A seated plush rabbit needs the skin of a short, round tail, to be filled with loose fibre. It is sewn into a round opening 36 mm across in the back of the torso, where the two back panels meet the seat; the opening's centre is 34 mm above the floor. The tail must stay clear of the floor, or it would lift the rabbit's seat. It is squeezed and pulled by hand, indoors. One is needed a year.

The tail has to look like a ball and still end in a straight neck that can be caught in a seam. It is one round of polyester fur, cut flat and gathered, since a ball made of several panels would put seams across a very small surface.

The cloth is 1 mm thick with its pile laid flat. Filled, the neck is 36 mm across, which matches the opening, and the ball swells to 43 mm, so it looks fuller than its root. The whole skin is about 45 mm long. Some 10 mm of that is straight neck inside the torso, where the stitches hold it, and about 35 mm shows.

With a radius of 21.5 mm about a centre 34 mm up, the ball clears the floor by 12.5 mm.

CAD program (build123d, mm):

```python
"""Tail. X runs along it, out of the torso's back, and Z is up. The origin is on its axis, 8 mm from the neck's open end and 34 mm above the floor."""

import math
from bisect import bisect
from functools import cache
from itertools import accumulate
from typing import NamedTuple
from build123d import *

def posed(x, y, z, turn=0, dip=0, roll=0):
    return Pos(x, y, z) * Rot(Z=turn) * Rot(Y=dip) * Rot(X=roll)


class Bend(NamedTuple):
    """How a soft limb gives as it lies: from start to end its sections turn about the start, more and more, up to these angles."""

    start: float
    end: float
    angles: tuple = (0, 0, 0)  # turn, dip, roll

    def at(self, x):
        share = eased((x - self.start) / (self.end - self.start))
        return posed(self.start, 0, 0, *(share * angle for angle in self.angles)) * Pos(-self.start, 0, 0)


class Pad(NamedTuple):
    """The shape that the filling gives a part, under its cloth."""

    rows: tuple  # x, y, z, half width, half height, lean of the section, % wider below than above; size 0 closes an end
    full: float = 2.2  # 2 is an ellipse, 4 nearly square
    step: float = 6  # between the sections of the loft
    around: int = 32  # points in a section
    tucks: tuple = ()  # path, half width, depth: where a thread or a pleat draws the cloth in; negative, it bulges
    flats: tuple = ()  # centre, normal, radius: where embroidery and its backing hold the cloth flat
    tip: float = 2.5  # radius of the flat at a round end
    bend: Bend = None
    extra: tuple = ()  # more sections, in steps from the tip, where tucks come close to it


CLOTH = 1  # knitted fur and plush of 500 g/m2 with the pile laid flat; the pile is left out
TAIL = Pad(((-14, 0, 0, 17, 17, 0, 0), (5, 0, 0, 17, 17, 0, 0), (15, 0, 0, 20, 20, 0, 0), (25, 0, 0, 19, 19, 0, 0), (33, 0, 0, 11, 11, 0, 0), (36, 0, 0, 0, 0, 0, 0)), 2, 3, 16)
TAIL_ROOT = -8


def even_rows(pad):
    """Rows at even steps on a smooth curve through the pad's rows. Equal rows at an end give a straight root."""
    rows, last = pad.rows, len(pad.rows) - 1
    gaps = [math.hypot(math.dist(a[:3], b[:3]), math.dist(a[3:5], b[3:5]) / math.sqrt(2)) for a, b in zip(rows, rows[1:])]
    rates = [[(v - u) / h for u, v in zip(a, b)] for a, b, h in zip(rows, rows[1:], gaps)]
    slopes = [[0] * 7 for _ in rows]
    for _ in range(12):
        for i in range(1, last):
            g, h = gaps[i - 1], gaps[i]
            slopes[i] = [(h * (3 * p - m) + g * (3 * q - n)) / (2 * (g + h)) for p, q, m, n in zip(rates[i - 1], rates[i], slopes[i - 1], slopes[i + 1])]
        for end, near, rate in ((0, 1, rates[0]), (last, last - 1, rates[-1])):
            if rows[end][3]:
                slopes[end] = slopes[near] = rate
            else:
                slopes[end] = [(3 * r - m) / 2 * (k in (3, 4)) for k, (r, m) in enumerate(zip(rate, slopes[near]))]
    run = [0, *accumulate(gaps)]
    first, final = (0 if rows[0][3] else pad.tip), run[-1] - (0 if rows[-1][3] else pad.tip)
    count, out = round((final - first) / pad.step), []
    for i in sorted((*range(count + 1), *(count - back for back in pad.extra))):
        s = first + (final - first) * i / count
        k = min(bisect(run, s), last) - 1
        t, h = (s - run[k]) / gaps[k], gaps[k]
        out.append([(1 - t) ** 2 * ((1 + 2 * t) * a + t * h * p) + t * t * ((3 - 2 * t) * b + (t - 1) * h * q) for a, b, p, q in zip(rows[k], rows[k + 1], slopes[k], slopes[k + 1])])
    return out


def ring(pad, row):
    """The points of one section. They start between the seams."""
    x, y, z, wide, high, lean, pear = row
    points = []
    for k in range(pad.around):
        angle = math.tau * k / pad.around - 0.7
        c, s = math.cos(angle), math.sin(angle)
        swell = (abs(c) ** pad.full + abs(s) ** pad.full) ** (-1 / pad.full)
        across, up = wide * c * swell * (1 - pear / 100 * s * swell), high * s * swell
        points.append(Vector(x - up * math.sin(math.radians(lean)), y + across, z + up * math.cos(math.radians(lean))))
    return points


def normals(rings):
    pairs = [(rings[max(i - 1, 0)], rings[min(i + 1, len(rings) - 1)]) for i in range(len(rings))]
    return [[(r[(k + 1) % len(r)] - r[k - 1]).cross(b[k] - a[k]).normalized() for k in range(len(r))] for r, (a, b) in zip(rings, pairs)]


def off_path(point, path):
    """How far a point lies from a line through the points of path."""
    gaps = []
    for a, b in zip(path, path[1:]):
        t = sum((p - u) * (v - u) for p, u, v in zip(point, a, b)) / math.dist(a, b) ** 2
        gaps.append(math.dist(point, [u + (v - u) * min(max(t, 0), 1) for u, v in zip(a, b)]))
    return min(gaps)


def eased(t):
    t = min(max(t, 0), 1)
    return t * t * (3 - 2 * t)


def dressed(pad, point, normal):
    """A point of the pad, moved by its tucks and flats. Tucks run out short of the tip."""
    place = tuple(point)
    pull = sum((depth * math.exp(-((off_path(place, path) / wide) ** 2))) ** 3 for path, wide, depth in pad.tucks)
    point -= normal * math.copysign(abs(pull) ** (1 / 3), pull) * eased((math.dist(place, pad.rows[-1][:3]) - pad.tip - pad.step) / 10)
    for centre, facing, radius in pad.flats:
        facing = Vector(facing).normalized()
        point -= facing * (point - centre).dot(facing) * eased(2 - math.dist(place, centre) / radius)
    return point


@cache
def sections(pad, out):
    """The points of all sections, so far outside the pad."""
    rows = even_rows(pad)
    plain = [ring(pad, row) for row in rows]
    rings = [[dressed(pad, p, n) for p, n in zip(*pair)] for pair in zip(plain, normals(plain))]
    if pad.bend:
        frames = [Plane(pad.bend.at(row[0])) for row in rows]
        rings = [[frame.from_local_coords(p) for p in points] for frame, points in zip(frames, rings)]
    rings = [[p + n * out for p, n in zip(*pair)] for pair in zip(rings, normals(rings))]
    for end in (0, -1):  # flat ends
        middle = sum(rings[end], Vector()) / pad.around
        axis = sum(((a - middle).cross(b - middle) for a, b in zip(rings[end], rings[end][1:])), Vector()).normalized()
        rings[end] = [p - axis * (p - middle).dot(axis) for p in rings[end]]
    return rings


def closed(points):
    """A smooth loop through the points, in four edges. Their paces differ, so that a loft joins its sections corner to corner."""
    count, loop = len(points), points * 2
    way = lambda k: (points[(k + 1) % count] * 8 - points[k - 1] * 8 - points[(k + 2) % count] + points[k - 2]) / 12
    quarter, edges = count // 4, []
    for k, pace in zip(range(0, count, quarter), (1, 2, 1, 2)):
        ways = [way(k) / pace, way((k + quarter) % count) / pace]
        edges.append(Edge.make_spline(loop[k : k + quarter + 1], ways, parameters=[pace * t for t in range(quarter + 1)], scale=False))
    return Wire(edges)


@cache
def stuffed(pad, out=0):
    """The pad as one solid, lofted through its sections."""
    return Solid.make_loft([closed(points) for points in sections(pad, out)])


@cache
def cloth(pad):
    """A layer of cloth all over the pad."""
    with BuildPart() as layer:
        add(stuffed(pad, CLOTH))
        add(stuffed(pad), mode=Mode.SUBTRACT)
    return layer.part


class Die(NamedTuple):
    """An outline that is cut through the cloth, from a plane to a depth."""

    plane: Plane
    outline: Sketch
    depth: float

    def seen_from(self, home, own):
        return self._replace(plane=Plane(home.inverse() * own * self.plane.location))


class Pattern(NamedTuple):
    """What a panel keeps of a pad's cloth: what lies in front of the straight seams, inside the edge, and outside the notches."""

    pad: Pad
    seams: tuple = ()
    edge: Die = None
    notches: tuple = ()


def panel(*sizes, **more):
    """A shaped panel of cloth. It keeps its pattern, from which its flat is worked out."""
    pattern = Pattern(*sizes, **more)
    with BuildPart() as piece:
        add(cloth(pattern.pad))
        for seam in pattern.seams:
            split(bisect_by=seam)
        for die in filter(None, (pattern.edge, *pattern.notches)):
            with BuildSketch(die.plane):
                add(die.outline)
            extrude(amount=die.depth, mode=Mode.INTERSECT if die is pattern.edge else Mode.SUBTRACT)
    shape = piece.part
    shape.pattern = pattern
    return shape


def seam(x=0, y=0, z=0, facing=(1, 0, 0)):
    return Plane((x, y, z), z_dir=facing)


result = panel(TAIL, (seam(TAIL_ROOT),))
```
